We need 100,000 of these wheels a year for the third reduction in a micro servo. Each is driven by a steel pinion with 8 teeth of module 0.3, 20° pressure angle and a profile shift of +0.5, on an axis 6.0 mm away. The pinion's teeth are 1.8 mm long; another wheel lies flush with their lower end and a washer with their upper end, both overlapping this wheel. The wheel passes 50 mN m at stall to its own hub, a steel spigot 2.215 mm across its knurl and 1.5 mm long, under a toothed shoulder. The housing around it is 10.3 mm across, and everything runs in grease, this wheel at up to 300 rpm and its pinion at up to 1200 rpm.

At 6.0 mm the wheel gets 2 x 6.0 / 0.3 - 8 = 32 teeth. A shift of -0.5 matches the pinion and keeps the tip diameter to 9.9 mm, 0.2 mm clear of the housing.

The face is 1.3 mm wide, which fits between wheel and washer with 0.5 mm to share. One tooth takes 50 / 4.8 = 10.4 N; at its tip that makes 6 x 10.4 x 0.525 / (1.3 x 0.44²) = 130 MPa, well within brass. Brass C360 also turns and hobs quickly from bar and lets the steel knurl bite.

The 2.2 mm bore is 0.015 mm tight on the spigot. A countersink on the side facing the shoulder clears the corner there, so the wheel seats flat. The web is left solid: at this thickness, pockets would add a cut and save little.

CAD program (CadQuery, mm):

```python
"""Wheel C."""

import math
import cadquery as cq

stage_3 = (8, 32)
module = 0.3
pressure_angle = 20
shift = 0.5  # pinions outward, wheels inward
topping = 0.1  # off the pinions' diameter, for a tip land
backlash = 0.025  # off each gear
pin_d = 1.2
running_play = 0.02  # of the gears' reamed bores on the ground pin and shaft
pin_bore = pin_d + running_play
edge_break = 0.1
gear_c = (2.2, 1.5, 1.3, 2.9, pin_bore)


def polar(r, angle):
    return r * math.cos(angle), r * math.sin(angle)


def tip_d(teeth, x):
    return module * (teeth + 2 + 2 * x) - topping * (x > 0)


def toothed(teeth, x):
    """Involute outline with profile shift x; one tooth stands on +x."""
    alpha = math.radians(pressure_angle)
    pitch_r = module * teeth / 2
    base_r, tip_r = pitch_r * math.cos(alpha), tip_d(teeth, x) / 2
    root_r = pitch_r - (1.25 - x) * module
    involute = lambda a: math.tan(a) - a
    at_pitch = (module * (math.pi / 2 + 2 * x * math.tan(alpha)) - backlash) / (2 * pitch_r)
    half = lambda r: at_pitch + involute(alpha) - involute(math.acos(min(base_r / r, 1)))
    foot_r = root_r + (0.4 - 0.2 * x) * module  # where the flank runs into the root's round
    radii = [foot_r + (tip_r - foot_r) * k / 5 for k in range(6)]
    step = 2 * math.pi / teeth
    outline = cq.Workplane("XY").moveTo(*polar(foot_r, -half(foot_r)))
    for k in range(teeth):
        rising = [polar(r, k * step - half(r)) for r in radii]
        falling = [polar(r, k * step + half(r)) for r in reversed(radii)]
        outline = (
            outline.spline(rising[1:], includeCurrent=True)
            .threePointArc(polar(tip_r, k * step), falling[0])
            .spline(falling[1:], includeCurrent=True)
            .threePointArc(polar(root_r, (k + 0.5) * step), polar(foot_r, (k + 1) * step - half(foot_r)))
        )
    return outline.close()


stage = stage_3
gear = gear_c

bore, _, face, *_ = gear
result = (
    toothed(stage[1], -shift)
    .extrude(face)
    .faces(">Z")
    .workplane(origin=(0, 0, face))
    .cskHole(bore, bore + 2 * edge_break, 90)
)
```
